Users page through the menu of a rover's display by turning and pressing one control on its deck, often with gloves on. We need the piece that they hold, 40 a year.

It goes on an encoder with a plain round shaft of 6 mm diameter, which ends 12 mm above the deck. Round the shaft lies the encoder's collar, 22 in diameter and 2 high. A press moves the shaft down by about 0.5 mm, and your part must not touch the collar then.

The display's housing and a push button leave a radius of 45 mm round the shaft. Only finger forces act. The deck gets sun, rain and 0 to 40 °C.

Gloved fingers want something wide: 32 mm in diameter and 16 high, which still leaves 29 mm all round for the fingers. Twelve shallow flutes give grip. They are 1.2 mm deep at the foot and fade toward the top, because the side tapers by 1 mm in radius. The taper also helps the piece leave its mould, but the flutes and the bore are drawn straight and would need about 0.5° of draft.

The blind bore is 6.1 wide and 9 deep. Its closed end stops at the shaft's tip and so keeps the underside at least 1 mm above the collar, enough for the 0.5 mm press. The closed top also keeps rain off the shaft.

It is moulded in ASA, which withstands the sun; plain ABS fades and turns brittle in it. A mould of our own can't pay at 40 a year, so it should come from a supplier's running series that is sold in ASA. Two weak points remain: the body is solid and may show sink marks, and the round bore has no flat, so adhesive must carry the turning force.

The model, in build123d:

```python
"""Knob, moulded in ASA to withstand the sun. z = 0 is its underside, which stands 3 mm above the deck."""

from functools import cache
from build123d import *

ON_FLOOR = (Align.CENTER, Align.CENTER, Align.MIN)
KNOB_D = 32
KNOB_H = 16


def outline(points):
    """A closed outline; a corner (x, y, r) is rounded."""
    with BuildSketch() as flat:
        with BuildLine():
            Polyline(*[p[:2] for p in points], close=True)
        make_face()
        for p in points:
            if len(p) > 2:
                fillet(flat.vertices().sort_by_distance((*p[:2], 0))[0], p[2])
    return flat.sketch


def spun(points):
    """Adds what the outline (radius, z) sweeps about z."""
    revolve(Plane.XZ * outline(points), Axis.Z)


@cache
def make_knob():
    with BuildPart() as knob:
        spun([(3.05, 0), (KNOB_D / 2, 0), (KNOB_D / 2 - 1, KNOB_H, 2), (0, KNOB_H), (0, 9), (3.05, 9)])
        with PolarLocations(KNOB_D / 2 + 1, 12):
            Cylinder(2.2, KNOB_H, align=ON_FLOOR, mode=Mode.SUBTRACT)
    return knob.part


result = make_knob()
```
